- Front wall of the hollow beam under a plate shear's table. It joins an upright bed plate and the table into a closed box that resists twisting.
- Datum: the floor and the bed plate's front face. The web's lower rear edge meets that face 70 mm above the floor. Its upper rear edge meets the table's flat underside 630 mm up, 226 mm further forward.
- Side housings, 2820 mm apart inside, close the ends.
- Two 20 mm ribs stand inside the box, 415 mm each side of the middle. They meet the web's rear face from 220 to 600 mm above the floor and must be joined to it after it is in place.
- Load: the cut pushes the lower blade forward with up to 0.25 × 825 = 206 kN, 780 mm above the floor.
- All neighbours are mild steel. Indoors, scale dust.
- 60 a year.

The web has to carry twist. About the box's mid-height, 350 mm up, the thrust gives 206 × 0.43 = 89 kNm.

I use 20 mm S235 plate, cut by laser and welded in. The box encloses 560 × 226 / 2 = 63,300 mm², so the shear flow is 89,000,000 / (2 × 63,300) = 703 N/mm, even if one end takes it all. At a hole, 344 of the plate's 604 mm remain: 703 × 604 / (344 × 20) = 62 MPa, which S235 carries.

Three 260 mm holes, 830 mm apart, let a hand and torch into the box. Without them the web would shut off the ribs' seams. The ribs stand midway between holes, 275 mm from the nearest rim.

The long edges are cut square. As the web slopes 22°, this leaves a groove under the table that opens to 7.5 mm at the front, ready for the weld.

CAD program (CadQuery, mm):

```python
"""Web. Slopes from the bed plate up to the table and closes the lower box.

It is drawn lying flat: the origin is the middle of its lower rear edge, y runs up the slope, and z = 0 is the rear face.
"""

import math
import cadquery as cq

INSIDE = 1410
TABLE_T = 60
TABLE_Z = 690
WEB_T, WEB_SLOPE, WEB_Z = 20, 22, 70
WEB_HOLE_D, WEB_HOLE_PITCH, WEB_HOLE_UP = 260, 830, 315

UNDER_TABLE = TABLE_Z - TABLE_T
WEB_LENGTH = (UNDER_TABLE - WEB_Z) / math.cos(math.radians(WEB_SLOPE))

web = (
    cq.Workplane("XY")
    .box(2 * INSIDE, WEB_LENGTH, WEB_T, centered=(True, False, False))
    .pushPoints([(x, WEB_HOLE_UP) for x in (-WEB_HOLE_PITCH, 0, WEB_HOLE_PITCH)])
    .circle(WEB_HOLE_D / 2)
    .cutThruAll()
)

result = web
```
